Warm air must leave a mower's rear past the oil tank, while hands and branches stay out. The opening lies between the bumper and the rear housing. Sizes run sideways from the centreline, forward from the bumper's inner skin, and up from the floor. The underside of the bumper's top slopes from (0 forward, z = 250) to (48, 275), with 9 mm holes at ±197 sideways, 33 forward. The housing's lower edge is 102 forward at z = 464 and spans ±262. Beyond that it falls to (152, 368) at ±329 and (202, 316) at ±388, then rises to (240, 352) at ±418, while the bumper's rim runs from (48, 275) at ±222 to (190, 247) at ±392. The opening ends at the side plates, at ±450. The housing draws off rearward after a 12 mm lift, and with it a radio receiver, which hangs inside its left wing to 25 mm below the edge. The tank's rear face leans from (86, 250) to (126, 427). A bought mesh, 1 mm thick, goes behind the openings. Dust and rain reach it. The run is 150 a year.

The gap leans, so the face leans too, 18 degrees forward, and stays between tank and housing. I cut and fold it from one 2 mm S235 blank. Thin sheet this wide would drum, so it has 13 mm lips along top and bottom and its sides fold forward into panels. Plain side flanges, 26 mm deep at their upper ends, would stand only 1.4 mm off the tank there, and an error of 1 degree in the feet's bends moves them 2.5 mm. The panels fold further out and pass the tank's corners 16 mm clear. Two feet bend rearward under the bumper's top and carry a 9 mm hole each. Two more stand on top of the bumper's wings, so four bolts hold the whole grille. It slides into the bumper rearward and slightly down. The upper corners tuck inside the housing's edge without touching it, and the housing can come off first. Nine windows with 2 mm corners let the air out, five in the face and two in each panel. The bars between them back up the mesh, which is spot-welded behind.

A face with plain flanges would close only the middle of the opening. On each side a gap 95 mm wide at z = 368 would stay between its flange and the housing's edge, and a hand or a branch passes. So the mesh-backed panels run on in line with the housing's back, out to ±440, 10 mm short of the side plate. They end 20 to 25 mm below the housing's edge. Measured square to the edge, that leaves a slot of at most 20 mm, which stops a hand at the knuckles. The housing still draws off, and its receiver passes 12 mm above the panel.

An error of 1 degree in a panel's bend moves its foot 2.7 mm, so the foot has a slot, 9 by 14 mm, which gives an M8 bolt 3 mm either way. The bumper has no holes there yet. I ask its designer for a 9 mm hole in each wing, at ±370 sideways and 151 forward.

The part in CadQuery (millimetres):

```python
"""Rear grille. +x is the machine's left, +y rearward, z up from the floor; the bumper's inner skin lies at y = 696."""

import math
import cadquery as cq

X, Y, Z = cq.Vector(1, 0, 0), cq.Vector(0, 1, 0), cq.Vector(0, 0, 1)
SIDES = (1, -1)  # left, right
CLEAR = {4: 4.5, 6: 6.6, 8: 9, 10: 11, 12: 13.5}  # ISO 273 medium
BUMPER_Y = 696
BUMPER_EDGE = cq.Vector(222, 648, 275)
BUMPER_NOSE = cq.Vector(255, BUMPER_Y, 250)
BUMPER_TIP = cq.Vector(444, 590, 205)
GRILLE = cq.Plane((0, 643, 280), -X, (0, math.sin(math.radians(72)), math.cos(math.radians(72))))


def sind(a):
    return math.sin(math.radians(a))


def cosd(a):
    return math.cos(math.radians(a))


def tand(a):
    return math.tan(math.radians(a))


def flip(p, s=-1):
    """The same point on the side s."""
    return cq.Vector(s * p.x, p.y, p.z)


def whole(half):
    """An outline that is symmetric about x = 0, from its half."""
    return [*half, *((-u, v) for u, v in half[::-1])]


def face_through(a, b, c, up):
    """The plane through three points, facing up; its x runs from a to b."""
    normal = (b - a).cross(c - a)
    return cq.Plane(a, b - a, normal if normal.dot(up) > 0 else -normal)


def onto(plane, p, way):
    """p, moved along way into the plane."""
    p = cq.Vector(p)
    return p + way * ((plane.origin - p).dot(plane.zDir) / way.dot(plane.zDir))


def spot(plane, *local):
    return plane.toWorldCoords(local)


def flat(plane, *points):
    return [plane.toLocalCoords(cq.Vector(p)).toTuple()[:2] for p in points]


def window(plane, points, corner, depth=12):
    """A cutter with rounded corners that reaches depth to either side of the plane."""
    outline = cq.Sketch().polygon([*points, points[0]]).vertices().fillet(corner)
    return cq.Workplane(plane).workplane(offset=-depth).placeSketch(outline).extrude(2 * depth)


def holes(plane, spots, d, depth=14):
    """Cutters for holes that reach depth to either side of the plane."""
    return cq.Workplane(plane).workplane(offset=-depth).pushPoints(spots).circle(d / 2).extrude(2 * depth)


def polygon_face(points):
    return cq.Face.makeFromWires(cq.Wire.makePolygon(points, close=True))


def fold(t, grow, *panels, r=None):
    """Folded sheet, t thick. The panels are polygons on one skin, and the metal lies toward grow from the first.
    Each further panel is a flange: its first two points lie on an edge of an earlier one. r is the inside radius."""
    r = r or t
    panels = [[cq.Vector(p) for p in panel] for panel in panels]
    ups, bends = [face_through(*panels[0][:3], grow).zDir], []
    for k, panel in enumerate(panels[1:], 1):
        a, b = panel[:2]
        along = (b - a).normalized()
        j, p, q = next(
            (j, p, q)
            for j, old in enumerate(panels[:k])
            for p, q in zip(old, old[1:] + old[:1])
            if all((p - e).Length + (q - e).Length - (q - p).Length < 1e-4 for e in (a, b))
        )
        winding = sum((u.cross(v) for u, v in zip(panels[j], panels[j][1:] + panels[j][:1])), cq.Vector())
        out = (q - p).cross(winding).normalized()
        on = (panel[2] - a - along * (panel[2] - a).dot(along)).normalized()
        angle = math.degrees(math.atan2(on.dot(ups[j]), on.dot(out)))
        ups.append(ups[j] * cosd(angle) - out * sind(angle))
        panel[:] = [e - ups[k] * (e - a).dot(ups[k]) for e in panel]
        skin = r + t if angle > 0 else -r
        bends.append((j, k, a, b, out, on, angle, skin, abs(skin * tand(angle / 2))))
    faces = [polygon_face(panel) for panel in panels]
    for j, k, a, b, out, on, angle, skin, back in bends:
        along = (b - a).normalized()
        past = along * max(1.5 * t, 2 * back)
        for i, way in ((j, -out), (k, on)):
            strip = polygon_face([a - past + way * back, b + past + way * back, b + past - way * 0.01, a - past - way * 0.01])
            faces[i] = max(faces[i].cut(strip).Faces(), key=lambda f: f.Area())
    solids = [cq.Solid.extrudeLinear(face, up * t) for face, up in zip(faces, ups)]
    for j, k, a, b, out, on, angle, skin, back in bends:
        along, low, high = (b - a).normalized(), 0, (b - a).Length
        for i, start in ((j, a - out * back), (k, a + on * back)):
            corners = [v.Center() - start for v in faces[i].Vertices()]
            ends = [c.dot(along) for c in corners if c.cross(along).Length < 1e-4]
            low, high = max(low, min(ends)), min(high, max(ends))
        p, q = a - out * back + along * low, a - out * back + along * high
        section = polygon_face([p, q, q + ups[j] * t, p + ups[j] * t])
        pivot = p + ups[j] * skin
        axis = out.cross(ups[j]) * math.copysign(1, angle)
        solids.append(cq.Solid.revolve(section, abs(angle), pivot, pivot + axis))
    return cq.Workplane(obj=solids[0].fuse(*solids[1:], tol=1e-5).clean())


def flange(a, b, way, depth, inset=0, rake=0):
    """A panel on the edge a-b that reaches depth (or one for each end) along way; inset and rake shorten its root and its tip."""
    along = (b - a).normalized()
    way = (way - along * way.dot(along)).normalized()
    da, db = depth if isinstance(depth, tuple) else (depth, depth)
    a, b = a + along * inset, b - along * inset
    return [a, b, b - along * rake + way * db, a + along * rake + way * da]


BUMPER_TOP = face_through(BUMPER_EDGE, flip(BUMPER_EDGE), BUMPER_NOSE, Z)
GRILLE_BOLTS = [onto(BUMPER_TOP, (s * 197, 663, 0), Z) for s in SIDES]

under = BUMPER_TOP
low = GRILLE.toLocalCoords(onto(under, GRILLE.origin, GRILLE.yDir)).y
sill, brow, heel, ear = 21, 176, (210, low), (230, 181)
hip, nape = (250, 0), (268, 158)  # between these the side panels fold forward, in line with the housing's back
face = [spot(GRILLE, *q) for q in whole([(174, sill), (178, low), heel, (216, 7), hip, nape, (254, 177), ear, (217, 200), (181, 200), (168, brow)])]
edges = [[spot(GRILLE, -s * u, v) for u, v in (hip, nape)] for s in SIDES]
flanks = [face_through(*edge, cq.Vector(s * 440, 434, 353), Y) for s, edge in zip(SIDES, edges)]
wings = [face_through(flip(BUMPER_EDGE, s), flip(BUMPER_NOSE, s), flip(BUMPER_TIP, s), Z) for s in SIDES]
seats = [cq.Plane(wing.origin + wing.zDir * (4 + 2), wing.xDir, wing.zDir) for wing in wings]  # the bumper's wing is 4 thick, the foot on it 2
roots = [[onto(seat, onto(flank, (s * x, 0, 270), Y), flank.xDir) for x in (402, 340)] for s, flank, seat in zip(SIDES, flanks, seats)]
panels = [
    [*edge, *(onto(flank, (s * x, 0, z), Y) for x, z in ((329, 343), (340, 338), (388, 296), (440, 353), (440, 252))), *root]
    for s, edge, flank, root in zip(SIDES, edges, flanks, roots)
]
outer_feet = [flange(*root, flip(BUMPER_NOSE - BUMPER_EDGE, s), 30, rake=20) for s, root in zip(SIDES, roots)]
feet = [
    [spot(GRILLE, s * 178, low), spot(GRILLE, s * heel[0], low), onto(under, (-s * 214, 680, 0), Z), onto(under, (-s * 181, 680, 0), Z)]
    for s in SIDES
]
lips = [
    flange(spot(GRILLE, -156, v), spot(GRILLE, 156, v), GRILLE.yDir * (up * 0.5) - GRILLE.zDir, 13)
    for v, up in ((sill, -1), (brow, 1))
]

result = fold(2, -Y, face, *panels, *feet, *lips, *outer_feet)
result = result.cut(window(GRILLE, [(-102, 149), (0, 108), (102, 149)], 2, 3))
for s in SIDES:
    result = result.cut(window(GRILLE, [(s * 191, 146), (s * 101, 114), (s * 151, 54)], 2, 3))
    result = result.cut(window(GRILLE, [(s * 106, 52), (s * 65, 101), (s * 28, 88), (s * 19, 52)], 2, 3))
result = result.cut(holes(under, flat(under, *GRILLE_BOLTS), CLEAR[8], 3))
for s, flank, seat in zip(SIDES, flanks, seats):
    for outline in ([(272, 292), (276, 398), (322, 332), (322, 282)], [(334, 276), (334, 320), (376, 276)]):
        points = flat(flank, *(onto(flank, (s * x, 0, z), Y) for x, z in outline))
        result = result.cut(window(flank, points, 2, 3))
    u, v = flat(seat, onto(seat, (s * 370, 545, 0), Z))[0]
    slot = [(u - 7, v - 4.5), (u + 7, v - 4.5), (u + 7, v + 4.5), (u - 7, v + 4.5)]
    result = result.cut(window(seat, slot, 4, 3))  # a slot, for errors in the panel's bend
```
